Four charge lamps shine through 4 mm holes in the upright front of a drone battery's case, and this part covers them. The holes stand in a level row, 10 mm apart, 8 mm above the lower edge of a flat face 156 mm wide and 50 mm high. When the battery is in the drone, a tank stands 3 mm in front of that face, so the lamps are read with the battery lifted out. Wet gloves, spray and grit touch the cover. Yearly number: 3,000.

The cover has to let light out and keep water from four open holes. Smoked polycarbonate does both: the lamps show when lit and the holes disappear when they are off. It also survives knocks that would crack acrylic.

A flat face needs no moulded shape, so the window is cut from 1.5 mm sheet on a steel-rule die. Glued to the case, it leaves about 1.5 mm to the tank, so a thicker sheet would soon touch.

The sheet measures 116 × 22 mm. The row of holes is 34 mm long, so there is a broad glued border at both ends; below the holes about 3 mm remains for the glue. Corners of 4 mm radius give a glove or a cloth nothing sharp to lift.

The model, in build123d:

```python
"""Gauge window, lying on its glued side with its centre at the origin. On the case +Y points up, and the row of holes lies behind y = -6."""

import math
from build123d import *

BOARD_T, BOARD_HOLE = 1.6, 3.2
LEAD_ROWS = {"pack": (2, 14, 5.6), "main": (2, 14, 4.4), "arm": (2, 12, 3.75), "phase": (3, 8.8, 3)}  # holes, pitch, diameter
PANEL = (116, 22, 1.5)


def sin(angle):
    return math.sin(math.radians(angle))


def tan(angle):
    return math.tan(math.radians(angle))


def outline(corners):
    """A closed wire in the XY plane through (x, y) or (x, y, corner radius)."""
    points, pieces = [Vector(*c[:2]) for c in corners], []
    for before, here, after, corner in zip(points[-1:] + points, points, points[1:] + points, corners):
        if len(corner) < 3 or not corner[2]:
            pieces.append((here, None, here))
            continue
        u, v = (before - here).normalized(), (after - here).normalized()
        half = u.get_angle(v) / 2
        a, b = (here + w * (corner[2] / tan(half)) for w in (u, v))
        pieces.append((a, Edge.make_three_point_arc(a, here + (u + v).normalized() * corner[2] * (1 / sin(half) - 1), b), b))
    edges = []
    for (_, arc, end), (start, _, _) in zip(pieces, pieces[1:] + pieces):
        edges += ([arc] if arc else []) + ([Edge.make_line(end, start)] if (end - start).length > 1e-6 else [])
    return Wire(edges)


def oblong(x0, x1, y0, y1, r=0, grow=0):
    r = r and r + grow
    return [(x0 - grow, y0 - grow, r), (x1 + grow, y0 - grow, r), (x1 + grow, y1 + grow, r), (x0 - grow, y1 + grow, r)]


def board(corners, holes, thick=BOARD_T, d=BOARD_HOLE, **leads):
    with BuildPart() as plate:
        with BuildSketch():
            add(Face(outline(corners)))
            if holes:
                with Locations(*holes):
                    Circle(d / 2, mode=Mode.SUBTRACT)
            for kind, rows in leads.items():
                count, pitch, size = LEAD_ROWS[kind]
                with Locations(*[Location(middle, angle) for middle, angle in rows]):
                    with GridLocations(pitch, 0, count, 1):
                        Circle(size / 2, mode=Mode.SUBTRACT)
        extrude(amount=thick)
    return plate.part


def centred(size, r):
    return oblong(-size[0] / 2, size[0] / 2, -size[1] / 2, size[1] / 2, r)


result = board(centred(PANEL, 4), [], PANEL[2])
```
